- Job: the deck of a quadcopter. It ties four arms together from above and carries the electronics.
- Datum: midway between the four motors; x sideways, y toward the tail.
- Arms: roots lie underneath, beyond y = ±21. M4 bolts come up at (±25, ±35) and (±7.5, ±29). Boards reach over the inner ones, so the bolts must tighten from below alone.
- Lower plate: 3 mm thick, under the arms, which are 7 mm thick, and on the same bolts. It shares the twist with the deck.
- Boards: M3 screws at (±15.25, ±15.25), heads below, 5.7 mm across.
- Posts, M3: (±21, -92), (±13, -47), (±13, 47), (±13.5, 114.5).
- Transmitter: M2 on a 20 mm square about (0, 76).
- Two upright camera plates, 2.5 mm thick, centred on x = ±11.05, with square feet 7 mm long at y = -66 and -84.
- Capacitor, 18 mm across, lying along y from 43.5 to 58.5, to be tied down.
- Load: 44 N at each motor (±166, ±144), at worst up on one diagonal and down on the other.
- Keep it light. 5,000 a year.

The deck has to resist twist between the arms and hold many small parts in place. A flat 3 mm plate of 7075-T6 holds the parts, and drilling and routing give every hole in one setting. The twist it bears only together with the lower plate. It comes to 2 x 44 N x 166 mm = 14.6 N m. The two plates' middles are 10 mm apart, so each is pushed sideways with 1,460 N. On the deck's smallest section between the arms, 56 mm², that is a mean shear of 26 MPa, and 7075-T6 yields in shear at about 290 MPa. Alone, the deck would yield there, so the motors must not run before the lower plate is bolted on.

The arm bolts need captive nuts, so their holes are 6 mm, for press-in nuts. The plate stays closed between the arms, where the twist passes. There it has only a cross-shaped pocket, 2 mm deep from below, which saves about 7 g and leaves a 1 mm skin. The pocket stops 1.9 mm short of the board screws' heads. Windows lie ahead of and behind the arms.

The camera plates' feet get slots 0.25 mm larger than themselves. A router leaves round corners, so 1.2 mm holes are drilled there to let the square feet in. Two slots at (±9.5, 54) pass a tie round the capacitor.

CAD program (CadQuery, mm):

```python
"""Main plate."""

import cadquery as cq

MAIN_T = 3
SIDE_T = 2.5
M2_CLEAR = 2.2
M3_CLEAR = 3.2
PRESS_NUT_HOLE = 6
OUTER_BOLT = (25, 35)
INNER_BOLT = (7.5, 29)
TAIL_POST = (13.5, 114.5)
POST_ROWS = [(21, -92), (13, -47), (13, 47), TAIL_POST]
STACK_PITCH = 30.5  # standard flight stack, M3
LUG = [(22, 16, 8), (25, 25, 6), (31.5, 32, 4), (31.5, 38.5, 4)]  # round each outer arm bolt
MAIN_NOSE = [(0, -109.5, 0), (4, -109.5, 10), (9, -108.2, 1.2), (12, -111.8, 2), (19, -110, 8), (24.5, -99, 12), (25.6, -91, 2),
             (19, -83, 6), (19, -50, 6)]
MAIN_TAIL = [(18.5, 50, 6), (18.5, 119.5, 4), (0, 119.5, 0)]
MAIN_NOSE_WINDOW = [(0, -103, 0), (4, -103, 2), (9.6, -96, 1.5), (9.6, -91, 1.5), (0, -91, 0)]
MAIN_VENTS = [(-68, 12, 24), (76, 11, 24)]  # y, width, length; between the arms both plates are closed, to bear their twist
SKIN_T = 1  # what is left over the pocket in the underside
MIDDLE_POCKET = [(19, 10.5, 3), (10.5, 10.5, 3), (10.5, 20.5, 3), (0, 20.5, 0)]  # a quarter of it, between stack screws and arm roots
VENT_R = 4
TAB_PLAY, RELIEF_D = 0.25, 1.2  # drilled corners let the square tabs in
FOOT_TABS = [(-66, 7), (-84, 7)]
TIE_T = 1
TIE_SLOT = (2.2, 4)
CAPACITOR_D = 18
CAPACITOR_Y = 43.5
CAMERA_W = 19
SHIM_T = 0.3
SIDE_X = CAMERA_W / 2 + SHIM_T  # inner face of the camera plates
VTX_Y = 76
VTX_PITCH = 20  # standard M2 transmitter pattern


def both_sides(points):
    return [(side * x, y) for x, y in points for side in (1, -1)]


def four(x, y):
    return both_sides([(x, -y), (x, y)])


def flipped(corners, sx=1, sy=1):
    return [(sx * x, sy * y, r) for x, y, r in reversed(corners)]


def whole(half):
    """The outline of which this is the +x half."""
    return [c for c in half if c[0] or c[2]] + [c for c in flipped(half, sx=-1) if c[0]]


def rounded(corners):
    """A sketch through corners (x, y, radius)."""
    points = [(x, y) for x, y, _ in corners]
    outline = cq.Sketch().polygon(points + points[:1])
    for x, y, radius in corners:
        if radius:
            outline = outline.reset().vertices(cq.selectors.NearestToPointSelector((x, y, 0))).fillet(radius)
    return outline.reset()


POSTS = both_sides(POST_ROWS)
ARM_BOLTS = four(*OUTER_BOLT) + four(*INNER_BOLT)
STACK = four(STACK_PITCH / 2, STACK_PITCH / 2)
VTX_HOLES = four(VTX_PITCH / 2, VTX_PITCH / 2)
TIE_X, TIE_Y = (CAPACITOR_D + TIE_T) / 2, CAPACITOR_Y + 10.5


def slot_corners(tabs):
    return [(x + dx, y + dy) for at, length in tabs for x, y in both_sides([(SIDE_X + SIDE_T / 2, at)])
            for dx, dy in four((SIDE_T + TAB_PLAY) / 2, (length + TAB_PLAY) / 2)]


MAIN_HOLES = {M3_CLEAR: POSTS + STACK, PRESS_NUT_HOLE: ARM_BOLTS, M2_CLEAR: [(x, y + VTX_Y) for x, y in VTX_HOLES],
              RELIEF_D: slot_corners(FOOT_TABS)}

plate = cq.Workplane("XY").placeSketch(rounded(whole(MAIN_NOSE + flipped(LUG, sy=-1) + LUG + MAIN_TAIL))).extrude(MAIN_T)
plate = plate.cut(cq.Workplane("XY").placeSketch(rounded(whole(MAIN_NOSE_WINDOW))).extrude(MAIN_T))
for y, width, length in MAIN_VENTS:
    plate = plate.cut(cq.Workplane("XY").center(0, y).rect(width, length).extrude(MAIN_T).edges("|Z").fillet(VENT_R))
plate = plate.cut(
    cq.Workplane("XY").pushPoints(both_sides([(TIE_X, TIE_Y)])).slot2D(TIE_SLOT[1], TIE_SLOT[0], 90).extrude(MAIN_T)
)
for y, length in FOOT_TABS:
    plate = plate.cut(
        cq.Workplane("XY")
        .pushPoints(both_sides([(SIDE_X + SIDE_T / 2, y)]))
        .rect(SIDE_T + TAB_PLAY, length + TAB_PLAY)
        .extrude(MAIN_T)
    )

middle_pocket = rounded(whole(flipped(MIDDLE_POCKET, sy=-1) + MIDDLE_POCKET))
plate = plate.cut(cq.Workplane("XY").placeSketch(middle_pocket).extrude(MAIN_T - SKIN_T))

for d, places in MAIN_HOLES.items():
    plate = plate.cut(cq.Workplane("XY").pushPoints(places).circle(d / 2).extrude(MAIN_T))

result = plate
```
